Between a steering bearing and the end of an aluminium wheel upright there is a gap of 13 mm that has to be held under clamping. The bearing's inner ring is 35 mm in bore and 49 outside. A 34.98 mm kingpin runs through it into the upright, and an M12 screw draws the stack together with about 40 kN. The gap lies partly inside a 55 mm bore of the swivel block, which turns around it by 30 degrees each way and must not touch.

A 3 g bump tries to part the joint with up to 17 kN. Road wet can reach it. Each vehicle has eight, so 240 a year.

All the clamping force passes through this ring, so it is a plain turned collar of C45, 13 mm long with square ends.

The bore is 35.2 mm. It slips over the kingpin with 0.1 mm all round and leaves the locating to the pin. The outside is 46 mm: inside the bearing ring's 49, so it presses on the inner ring only, and 4.5 mm clear of the swivel block's bore all round.

Edges are broken by 0.5 mm, which leaves end faces of 45 over 36.2 mm, or 561 mm². The clamp therefore presses on the upright with 40,000 / 561 = 71 MPa, which hard aluminium plate bears easily. The 40 kN also stays well above the 17 kN that tries to open the joint. The ring is turned in two set-ups and blackened. Blackening alone hardly slows rust in road wet, so the ring's outside is sprayed with protective wax once the joint is clamped, and again at each service.

The model, in CadQuery:

```python
"""Kingpin spacer."""

import cadquery as cq

ARM_THICK = 40
UPRIGHT_GAP = 8
KINGPIN_D = 35
KINGPIN_BEARING = (65, 35)

result = (
    cq.Workplane("XY")
    .circle(46 / 2)
    .circle((KINGPIN_D + 0.2) / 2)
    .extrude(UPRIGHT_GAP + ARM_THICK - KINGPIN_BEARING[1])
    .faces("<Z or >Z")
    .edges()
    .chamfer(0.5)
)
```
